We need a plain closing panel for the electronics bay of a spraying drone. The bay lies between two horizontal plates, each 2 mm thick, with 36 mm between their inner faces. Each plate has two slots for the panel, centred 24 mm either side of the panel's middle. A slot is 2.3 mm wide and 14.3 mm long overall, with round ends. At each end of the panel a foam strip closes the gap to the next arm clamp. The strip's free face crosses the panel's plane 50 mm from the middle, and the panel should press 1 to 3 mm into it. Nothing may stand proud of the plates' outer faces. The panel carries no thrust or weight. It sees pesticide mist, dust and hosing down. We use 600 a year, and it must drop into place without screws.

The panel only keeps spray out, so it needs neither metal nor a coating. I rout it from 2 mm phenolic laminate, which leaves 0.3 mm of play in the slots.

The body is 104 x 36 mm. Its ends lie 52 mm from the middle and press about 2 mm into the foam. Two tabs, each 12 mm wide, run the full 40 mm height, so they pass through both plates and finish flush outside. The plates trap the panel once the upper one is screwed down, and no fastener is needed.

A round cutter can't leave a sharp inside corner where a tab meets the body. I put a relief of 1.1 mm radius in the shoulder at each of the eight corners, so that the shoulders seat flat on the plates. But each relief also leaves a half-round opening through the panel, 2.2 mm wide and 1.1 mm high, and the loose slots leave gaps round the tabs, so a panel fitted dry doesn't keep out water from a hose. Once the upper plate is screwed down, I therefore have all eight reliefs and the gaps round the tabs filled with neutral-cure silicone sealant, wiped flush with the plates' outer faces. A bead of the same sealant runs along the panel's outer side where it meets each plate. The sealant needs a day to cure before the first hosing, and it must be cut and renewed whenever the upper plate comes off. Everything is one flat profile, cut in one clamping.

CAD program (FreeCAD, mm):

```python
"""Side panel, drawn lying flat: from its middle, x runs along the panel and y up between the plates."""

import FreeCAD as App
import Part
from FreeCAD import Vector

PLATE_T = 2
PLATE_GAP = 36
PANEL_W = 104
PANEL_HOLE = 6.2  # only for holed panels of the same outline; this one is plain
TAB_W, TAB_X, TAB_RELIEF = 12, 24, 1.1


def panel_sketch(holed):
    x_end = PANEL_W / 2
    y_edge = PLATE_GAP / 2
    y_tab = y_edge + PLATE_T
    half_tab = TAB_W / 2
    edges = []

    # counterclockwise: right end and top edge, then left end and bottom edge
    for s in (1, -1):
        start = Vector(s * x_end, -s * y_edge, 0)
        corner = Vector(s * x_end, s * y_edge, 0)
        edges.append(Part.makeLine(start, corner))
        last = corner
        for x in (TAB_X, -TAB_X):
            right = x + half_tab
            left = x - half_tab
            r1 = Vector(s * (right + 2 * TAB_RELIEF), s * y_edge, 0)
            r2 = Vector(s * (right + TAB_RELIEF), s * (y_edge - TAB_RELIEF), 0)
            r3 = Vector(s * right, s * y_edge, 0)
            t1 = Vector(s * right, s * y_tab, 0)
            t2 = Vector(s * left, s * y_tab, 0)
            l1 = Vector(s * left, s * y_edge, 0)
            l2 = Vector(s * (left - TAB_RELIEF), s * (y_edge - TAB_RELIEF), 0)
            l3 = Vector(s * (left - 2 * TAB_RELIEF), s * y_edge, 0)
            edges += [
                Part.makeLine(last, r1),
                Part.Arc(r1, r2, r3).toShape(),  # lets the shoulders seat on the plates; filled with sealant after fitting
                Part.makeLine(r3, t1),
                Part.makeLine(t1, t2),
                Part.makeLine(t2, l1),
                Part.Arc(l1, l2, l3).toShape(),
            ]
            last = l3
        edges.append(Part.makeLine(last, Vector(-s * x_end, s * y_edge, 0)))

    panel = Part.Face(Part.Wire(edges))
    if holed:
        panel = panel.cut(Part.Face(Part.Wire(Part.makeCircle(PANEL_HOLE / 2))))
    return panel


sketch = panel_sketch(False)
thickness = PLATE_T

body = sketch.extrude(Vector(0, 0, thickness))

result = body
Part.show(result)
```
